This is one half of the hollow shoulder housing that carries a robot arm on its turret; 40 a year, used indoors.

x forward from the turret's axis, y up from the bench, depth from the joint plane.
- Other half: same side outline, x −214 to 220, top at y 346; M4 threads at (−88, 335), (−88, 266), (72, 336), (69, 243); slip fits for this half's 4 mm dowels at (69, 226) and (−204, 312).
- Turret: flat ring seat at y 200, from 55 to 80 mm off the turret's axis; M6 threads at x ±27, depth 56; 5 mm dowel at x 0, depth 62.
- Shoulder drive: axis (164, 290), body 90 mm, flange seat at depth 28, six M3 on a 97 mm circle. Peak 30 N m.
- The arm turns inside, out to depth 18. The 5 mm pin that stops it is pressed into this half, 51.5 mm from the drive's axis, at 240°.
- A circuit board comes out through the wall on a 70 × 62 mm cover centred at (32, 285), with four M2.5 screws on 60 × 44 mm. Its leads run to the drive.
- A steel cover, 30 mm wide and 2.5 mm thick, lies flush in the cheek and keeps these leads off the arm; M2.5 threads at (100, 278) and (100, 302).
- A lead from the turret comes in by a plastic pod on the outer wall: 9 mm wide slot between (−40, 275.3) and (−24, 279), 2.9 mm tapping screws from inside at (−44, 284.5) and (−41, 265.5).
- Two plastic tabs, 12 mm wide, lie over the top edge at x −45.5 and 49 and reach 28 mm down the wall.

The drive's axis must line up with a bearing in the other half.

The half is 434 mm long, 146 mm high and 82 mm deep at the foot. Milled from solid it would start as a 14 kg billet, for a hollow box. I have it sand cast in A356 with nominal 5 mm walls and 1° of draft outside, and machine only what mates and the inside of the cheek, because a sand-cast face would not hold the small gap to the arm.

The cheek round the drive is thicker, from depth 18.5 to 28: it clears the arm by 0.5 mm and gives the flange screws 9.5 mm of metal. The 90 mm bore and the dowel hole at (69, 226) are cut in the same clamping as the joint face, because together they decide whether the drive lines up with the opposite bearing. The second dowel is 286 mm away, so its play hardly turns the half.

The foot flares out to its seat, with recesses for the M6 heads and a slot for the turret's dowel. The tail is an open frame round a bevelled window. A 16 mm wide groove in the cheek takes the board's leads to the drive and leaves 3 mm of wall behind them.

The model, in FreeCAD:

```python
"""Far housing: x and y as in the brief, but its depth runs from the joint face toward -z. The near half is the other one, on +z."""

import math
import FreeCAD as App
import Part
from FreeCAD import Vector

SHOULDER_X, SHOULDER_Z = 164, 290
DOWEL_PLAY, DOWEL_SLIDE = 0.02, 0.4  # in the half that lifts off its dowels
TIGHT_REAM = 0.02
LEAD_IN, DRAFT = 0.4, 1
CLEAR = {2: 2.4, 2.5: 2.9, 3: 3.4, 4: 4.5, 5: 5.5, 6: 6.6}
COUNTERBORE = {2: 4.2, 2.5: 5, 3: 6, 4: 8, 5: 9.5, 6: 11}


def polar(r, angle, centre=(0, 0)):
    return (centre[0] + r * math.cos(math.radians(angle)), centre[1] + r * math.sin(math.radians(angle)))


def ring(r, count, first=0, centre=(0, 0)):
    return [polar(r, first + 360 * k / count, centre) for k in range(count)]


def grid(x, y, centre=(0, 0)):
    return [(centre[0] + i * x / 2, centre[1] + j * y / 2) for i in (-1, 1) for j in (-1, 1)]


NECK_TOP = 200
FOOT_NECK_R = 82
FOOT_SCREWS = grid(54, 112)
NECK_DOWELS = [(0, 62), (0, -62)]
MODULE_D = 90
FLANGE_SCREWS = ring(48.5, 6, 30)
CABLE_WAY_W = 16
HOUSING_HALF, HOUSING_TOP, HOUSING_WALL, CHEEK_R, CHEEK_INSIDE, FORK_X = 28, 346, 5, 56, 18.5, 80
HOUSING_SIDE = [(SHOULDER_X, HOUSING_TOP), (-214, HOUSING_TOP, 7), (-214, 286, 9), (-93, 242, 22), (-86, NECK_TOP, 4), (74, NECK_TOP, 4), (74, 221, 4), (SHOULDER_X, 245)]
FORK = [(FORK_X + 4, NECK_TOP), (240, NECK_TOP), (240, 360), (FORK_X - 11, 360), (FORK_X, 324, 20), (FORK_X, 262, 40), (FORK_X + 4, 240, 40)]  # its top leans back, clear of the raised arm
TAIL_WINDOW = [(-204, 338, 11), (-101, 338, 11), (-101, 259, 11), (-204, 291, 11)]
TAIL_BEVEL, TAIL_LAND, HOUSING_EDGE = 20, 4, 3
HOUSING_ROOM = [(-78, 341, 6), (61, 341, 6), (61, 327, 6), (75, 327, 6), (75, 251, 6), (61, 251, 6), (61, 208, 6), (-74, 208, 6), (-78, 250, 6)]
HOUSING_SCREWS = [(-88, 335), (-88, 266), (72, 336), (69, 243)]  # from the far side
HOUSING_DOWELS, DOWEL_DEPTH = [(69, 226), (-204, 312)], 7
FLARE = [(0, NECK_TOP), (90, NECK_TOP), (90, 207.5), (HOUSING_HALF - 0.5, 229, 30), (HOUSING_HALF - 0.5, 262), (0, 262)]
FOOT_ROOM_R, FOOT_ROOM = 53, [(0, 190), (70, 190), (70, 207), (22, 224, 34), (20, 262), (0, 262)]
BUTTRESS_BLEND, FOOT_EDGE = 8, 2
BUTTRESS, BUTTRESS_TOP = [(-90, 20), (-90, 90), (-59, 90), (-48, HOUSING_HALF - 0.5, 26), (-15, HOUSING_HALF - 0.5), (-15, 20)], 249
FOOT_SEAT_Z, FOOT_RECESS_D = 212, 17
TAB_X = (-45.5, 49)
TAB_W = 12
TAB_DROP = 28
TAB_T = 2
POD_SCREWS, POD_PORT = [(-44, 284.5), (-41, 265.5)], ((-40, 275.3), (-24, 279))
HATCH_AT, HATCH, HATCH_OPENING, HATCH_T, HATCH_PITCH = (32, 285), (70, 62), (50, 53), 2, (60, 44)  # in the far wall; it carries the shoulder's board
HATCH_SCREWS = grid(*HATCH_PITCH, HATCH_AT)
CABLE_WAY_FLOOR = 25
COVER_END, COVER_W, COVER_T, COVER_SCREWS, COVER_SCREW_Z = -82, 30, 2.5, [(-64, -12), (-64, 12)], 24.6  # from the shoulder's axis: a flush cover shuts the far groove
SHOULDER_STOP_R = 51.5
SHOULDER_STOP_ANGLE = 240
SHOULDER_STOP_D = 5


def rounding(before, corner, after, r):
    """Start, middle and end of the arc that rounds a corner."""
    if r == 0:
        return corner, None, corner
    a, b = (before - corner).normalize(), (after - corner).normalize()
    half = math.acos(max(-1, min(1, a.dot(b)))) / 2
    run = r / math.tan(half)
    return corner + a * run, corner + (a + b).normalize() * (r / math.sin(half) - r), corner + b * run


def roundings_of(corners, inset=0):
    """The roundings of counterclockwise corners, with the whole outline moved inward by inset."""
    points = [Vector(c[0], c[1], 0) for c in corners]
    count = len(points)
    ways = [(points[(k + 1) % count] - points[k]).normalize() for k in range(count)]
    moved, radii = [], []
    for k, corner in enumerate(corners):
        a, b = ways[k - 1], ways[k]
        na, nb = Vector(-a.y, a.x, 0), Vector(-b.y, b.x, 0)
        moved.append(points[k] + (na + nb) * (inset / (1 + na.dot(nb))))
        r = corner[2] if len(corner) > 2 else 0
        if r:
            r += -inset if a.cross(b).z > 0 else inset
        radii.append(r)
    return [rounding(moved[k - 1], moved[k], moved[(k + 1) % count], radii[k]) for k in range(count)]


def wire_along(roundings):
    edges = []
    for (start, middle, end), following in zip(roundings, roundings[1:] + roundings[:1]):
        if middle is not None:
            edges.append(Part.Arc(start, middle, end).toShape())
        if (following[0] - end).Length > 1e-6:
            edges.append(Part.LineSegment(end, following[0]).toShape())
    return Part.Wire(edges)


def outline(corners, inset=0):
    """A wire through (x, y) or (x, y, r): r rounds the corner."""
    if sum(a[0] * b[1] - a[1] * b[0] for a, b in zip(corners, [*corners[1:], corners[0]])) < 0:
        corners = corners[::-1]
    return wire_along(roundings_of(corners, inset))


def slot_between(a, b, width):
    a, b = Vector(a[0], a[1], 0), Vector(b[0], b[1], 0)
    along = (b - a).normalize() * (width / 2)
    side = Vector(-along.y, along.x, 0)
    return wire_along([(a + side, a - along, a - side), (b - side, b + along, b + side)])


def rounded_box(size, r, centre=(0, 0)):
    return outline([(centre[0] + i * size[0] / 2, centre[1] + j * size[1] / 2, r) for i, j in ((-1, -1), (1, -1), (1, 1), (-1, 1))])


def slab(wire, z0, z1):
    """The outline filled and extruded from z0 to z1."""
    face = Part.Face(wire).translated(Vector(0, 0, min(z0, z1)))
    return face.extrude(Vector(0, 0, abs(z1 - z0)))


def drafted(profile, z0, z1, taper, inset=0):
    """A slab that narrows from z0 to z1; profile gives the outline for an inset."""
    narrow = inset + abs(z1 - z0) * math.tan(math.radians(taper))
    return Part.makeLoft([profile(inset).translated(Vector(0, 0, z0)), profile(narrow).translated(Vector(0, 0, z1))], True, True)


def holes(places, d, z0, z1):
    return [Part.makeCylinder(d / 2, abs(z1 - z0), Vector(x, y, min(z0, z1))) for x, y in places]


def counterbored(places, d, face, seat, back):
    return holes(places, CLEAR[d], face, back) + holes(places, COUNTERBORE[d], face, seat)


def seat(place, d, face, floor):
    """A bore with a lead-in at its mouth."""
    return holes([place], d, face, floor) + [Part.makeCone(d / 2 + LEAD_IN, d / 2, LEAD_IN, Vector(place[0], place[1], face))]


def dowel_slot(place, toward, d):
    way = math.degrees(math.atan2(toward[1] - place[1], toward[0] - place[0]))
    return slot_between(polar(-DOWEL_SLIDE, way, place), polar(DOWEL_SLIDE, way, place), d + DOWEL_PLAY)


def cut_away(shape, tools):
    for tool in tools:
        shape = shape.cut(tool)
    return shape


UPRIGHT = App.Placement(Vector(0, 0, 0), App.Rotation(Vector(1, 0, 0), -90)).toMatrix()  # in the housing's side view, the plane of the floor


def housing_side(inset=0):
    roundings = roundings_of(HOUSING_SIDE, inset)[1:-1]
    # the inside corner between the sloping underside and the cheek
    r = 6
    centre = Vector(SHOULDER_X, SHOULDER_Z, 0)
    start, end = Vector(*HOUSING_SIDE[-2][:2], 0), Vector(*HOUSING_SIDE[-1][:2], 0)
    along = (end - start).normalize()
    inward = Vector(-along.y, along.x, 0)
    height = (centre - start).dot(inward)
    back = math.sqrt((CHEEK_R + r) ** 2 - (height + r) ** 2)
    pivot = centre - inward * (height + r) - along * back
    to_cheek = (centre - pivot).normalize()
    on_line = pivot + inward * (r + inset)
    on_cheek = pivot + to_cheek * (r + inset)
    roundings.append((on_line, pivot + (inward + to_cheek).normalize() * (r + inset), on_cheek))
    cheek_r = CHEEK_R - inset
    roundings.append((on_cheek, centre + Vector(cheek_r, 0, 0), centre + Vector(0, cheek_r, 0)))
    return wire_along(roundings)


def tail_window(inset=0):
    return outline(TAIL_WINDOW, inset)


def housing_room(inset=0):
    return outline(HOUSING_ROOM, inset)


END_VIEW = App.Placement(Vector(0, 0, 0), App.Rotation(Vector(0, 1, 0), -90)).toMatrix()


def edges_at(shape, z):
    return [e for e in shape.Edges if abs(e.CenterOfMass.z - z) < 1e-3]


def rim_of(shape, r):
    """The edges in which a flare meets the upright round of that radius."""
    rim = []
    for e in shape.Edges:
        start, end = e.valueAt(e.FirstParameter), e.valueAt(e.LastParameter)
        middle = e.valueAt((e.FirstParameter + e.LastParameter) / 2)
        level = max(abs(start.y - middle.y), abs(end.y - middle.y)) < 1e-3
        if not level and middle.z > 1 and abs(math.hypot(middle.x, middle.z) - r) < 0.01:
            rim.append(e)
    return rim


def housing_rooms():
    """What the core leaves open: the room for board and cables, and the bell of the foot."""
    room = drafted(housing_room, 0, HOUSING_HALF - HOUSING_WALL, 1.5)
    room = room.makeFillet(3, edges_at(room, HOUSING_HALF - HOUSING_WALL))
    bell = slab(outline(FOOT_ROOM), -100, 100).transformed(END_VIEW)
    bell = bell.common(holes([(0, 0)], 2 * FOOT_ROOM_R, 190, 270)[0].transformed(UPRIGHT))
    bell = bell.makeFillet(3, rim_of(bell, FOOT_ROOM_R))
    return [room, bell]


def housing_foot():
    buttress = slab(outline([(x, -z, *r) for x, z, *r in BUTTRESS]), NECK_TOP, FLARE[-1][1]).transformed(UPRIGHT)
    flare = slab(outline(FLARE), -100, 100).transformed(END_VIEW)
    foot = buttress.fuse(flare).removeSplitter()
    blend = []
    for e in foot.Edges:
        run = e.valueAt(e.LastParameter) - e.valueAt(e.FirstParameter)
        if all(abs(v) > 1e-3 for v in (run.x, run.y, run.z)):
            blend.append(e)
    foot = foot.makeFillet(BUTTRESS_BLEND, blend)
    foot = foot.common(holes([(0, 0)], 2 * FOOT_NECK_R, NECK_TOP, 270)[0].transformed(UPRIGHT))
    foot = foot.makeFillet(FOOT_EDGE, rim_of(foot, FOOT_NECK_R))
    above = outline([(HOUSING_HALF - 2, 270), (HOUSING_HALF - 2, BUTTRESS_TOP), (90, BUTTRESS_TOP - 2), (90, 270)])
    return foot.cut(slab(above, -100, 100).transformed(END_VIEW))


def housing_casting():
    """The near half, z from the joint face, before the fork is opened."""
    half = drafted(housing_side, 0, HOUSING_HALF, DRAFT)
    half = half.makeFillet(HOUSING_EDGE, edges_at(half, HOUSING_HALF))
    half = half.cut(drafted(tail_window, HOUSING_HALF, TAIL_LAND, TAIL_BEVEL))
    # the tail's window where it is narrowest
    half = half.cut(drafted(tail_window, TAIL_LAND, 0, 2, (HOUSING_HALF - TAIL_LAND) * math.tan(math.radians(TAIL_BEVEL))))
    half = half.fuse(housing_foot()).removeSplitter()
    return cut_away(half, housing_rooms())


def on_shoulder(places):
    return [(SHOULDER_X + x, SHOULDER_Z + y) for x, y in places]


def housing_half():
    """What both halves share."""
    tools = [slab(outline(FORK), 0, CHEEK_INSIDE)]
    tools += holes(on_shoulder(FLANGE_SCREWS), 3, CHEEK_INSIDE, HOUSING_HALF)
    tools += holes(POD_SCREWS, CLEAR[3], 20, HOUSING_HALF)
    tools.append(slab(slot_between(*POD_PORT, 9), 20, HOUSING_HALF))
    for x in TAB_X:
        left, right, low = x - TAB_W / 2 - 0.2, x + TAB_W / 2 + 0.2, HOUSING_TOP - TAB_DROP - 0.2
        tools.append(slab(outline([(left, low, 3.2), (right, low, 3.2), (right, 360), (left, 360)]), HOUSING_HALF - TAB_T, HOUSING_HALF))
        tools.append(slab(outline([(left, HOUSING_TOP - TAB_T, 3.2), (right, HOUSING_TOP - TAB_T, 3.2), (right, 360), (left, 360)]), 0, HOUSING_HALF))
    mine = [(x, y) for x, y in FOOT_SCREWS if y < 0]
    for hole in holes(mine, CLEAR[6], NECK_TOP, FOOT_SEAT_Z) + holes(mine, FOOT_RECESS_D, FOOT_SEAT_Z, 250):
        tools.append(hole.transformed(UPRIGHT))
    return cut_away(housing_casting(), tools)


def cover_plan(play):
    """Around the shoulder's axis; it runs out in the module's seat."""
    return rounded_box((-COVER_END + 2 * play, COVER_W + 2 * play), 3 + play, (SHOULDER_X + COVER_END / 2, SHOULDER_Z))


centre = (SHOULDER_X, SHOULDER_Z)
half = housing_half().mirror(Vector(0, 0, 0), Vector(0, 0, 1))
half = cut_away(half, [
    *seat(centre, MODULE_D, -HOUSING_HALF, -CHEEK_INSIDE),
    slab(slot_between((76, SHOULDER_Z), centre, CABLE_WAY_W), 0, -CABLE_WAY_FLOOR),
    slab(cover_plan(0.2), -CHEEK_INSIDE, -CHEEK_INSIDE - COVER_T),
    *counterbored(on_shoulder(COVER_SCREWS), 2.5, -HOUSING_HALF, -COVER_SCREW_Z, -CHEEK_INSIDE),
    *counterbored(HOUSING_SCREWS, 4, -HOUSING_HALF - 6, -20, 0),
    *holes(HOUSING_DOWELS, 4, 0, -DOWEL_DEPTH),
    slab(dowel_slot(*NECK_DOWELS, 5), NECK_TOP, NECK_TOP + DOWEL_DEPTH).transformed(UPRIGHT),
    slab(rounded_box(HATCH, 3.2, HATCH_AT), -HOUSING_HALF, HATCH_T - HOUSING_HALF),
    slab(rounded_box(HATCH_OPENING, 3.2, HATCH_AT), -HOUSING_HALF, -20),
    *holes(HATCH_SCREWS, 2.5, -HOUSING_HALF, -20),
    *holes([polar(SHOULDER_STOP_R, SHOULDER_STOP_ANGLE, centre)], SHOULDER_STOP_D - TIGHT_REAM, -CHEEK_INSIDE, -HOUSING_HALF),
])

result = half.removeSplitter()
Part.show(result)
```
